Stacked 120 mm long, these sheets carry the winding and the alternating flux of a six-pole servo motor at up to 150 Hz: 2.5 mWb a pole, with 0.85 T in the gap. The stack is shrunk into an aluminium bore of 100 mm (−0.035/0) and must still grip at 140 °C, a 4 mm pin reaches in from that bore to 48.7 mm from the axis, and a rotor 59 mm across turns inside. Nine coils of 36 turns, each turn two 0.8 mm wires, have their sides every 20° round the axis, one of them in line with the pin, and one motor's 240 sheets make 720,000 a year.

At 720,000 a year the sheet is stamped in a progressive carbide die, from 0.5 mm M400-50A; thin sheets keep eddy losses down.

- **Rim:** 100.12 mm from a new die, 100.14 mm when the die is renewed. Against the smallest and largest bore that is 0.120 to 0.175 mm of grip. Aluminium outgrows the steel by about 0.114 mm at 140 °C, so some grip is left.
- **Teeth:** eighteen, parallel, 5.4 mm wide. A tooth pitch of 10.5 mm at 0.85 T gives 1.65 T in the tooth.
- **Back iron:** 6.5 mm behind the slots, at 1.25 mWb / (6.5 × 120 mm²) = 1.6 T.
- **Bore:** 60 mm, for a gap of 0.5 mm. The slot mouths are 2.5 mm wide, enough for the wire.
- **Keyway:** 4.2 mm wide for the pin. It leaves 5.0 mm of iron, which saturates there; I accept that over so short a length.

CAD program (CadQuery, mm):

```python
"""Stator lamination."""

import math
import cadquery as cq

STATOR_GRIP = 0.1  # draws the rim at 100.10; the die is made for 0.02 to 0.04 more
STATOR_D, STATOR_BORE = 100, 60
SHEET = 0.5
SLOTS, TOOTH_W, MOUTH_W, SLOT_IN, SLOT_OUT = 18, 5.4, 2.5, 31, 43.5
SLOT_PITCH = 360 / SLOTS
SLOT_CENTRE = (SLOT_OUT + TOOTH_W / 2) / (1 + math.sin(math.radians(SLOT_PITCH / 2)))  # of the slot's round bottom
NOTCH_W, NOTCH_DEEP = 4.2, 1.5  # keyway in the rim


def polar(r, angle):
    return r * math.cos(math.radians(angle)), r * math.sin(math.radians(angle))


def slope(angle):
    return math.tan(math.radians(angle))


def slot_half(u, inset=0):
    """Half the width of a slot between parallel teeth, at the distance u from the axis."""
    return u * slope(SLOT_PITCH / 2) - (TOOTH_W / 2 + inset) / math.cos(math.radians(SLOT_PITCH / 2))


def slot_shape(start, inset):
    """A pear-shaped slot along +x from start outward, inset from the iron."""
    x, y = polar(SLOT_OUT - SLOT_CENTRE - inset, 90 + SLOT_PITCH / 2)
    left, right = (SLOT_CENTRE + x, y), (SLOT_CENTRE + x, -y)
    return (
        cq.Workplane("XY")
        .moveTo(*left)
        .lineTo(start, slot_half(start, inset))
        .lineTo(start, -slot_half(start, inset))
        .lineTo(*right)
        .threePointArc((SLOT_OUT - inset, 0), left)
        .close()
        .extrude(SHEET)
    )


def stator_slot():
    mouth = cq.Workplane("XY").center(STATOR_BORE / 2, 0).rect(4, MOUTH_W).extrude(SHEET)
    return slot_shape(SLOT_IN, 0).union(mouth)


def stator_notch():
    return (
        cq.Workplane("XY")
        .center(0, -STATOR_D / 2)
        .rect(NOTCH_W, 2 * NOTCH_DEEP)
        .extrude(SHEET)
        .edges("|Z")
        .fillet(0.3)
    )


lamination = (
    cq.Workplane("XY")
    .circle((STATOR_D + STATOR_GRIP) / 2)
    .circle(STATOR_BORE / 2)
    .extrude(SHEET)
    .cut(stator_notch())
)
slot = stator_slot()
for i in range(SLOTS):
    lamination = lamination.cut(slot.rotate((0, 0, 0), (0, 0, 1), (i + 0.5) * SLOT_PITCH))

result = lamination
```
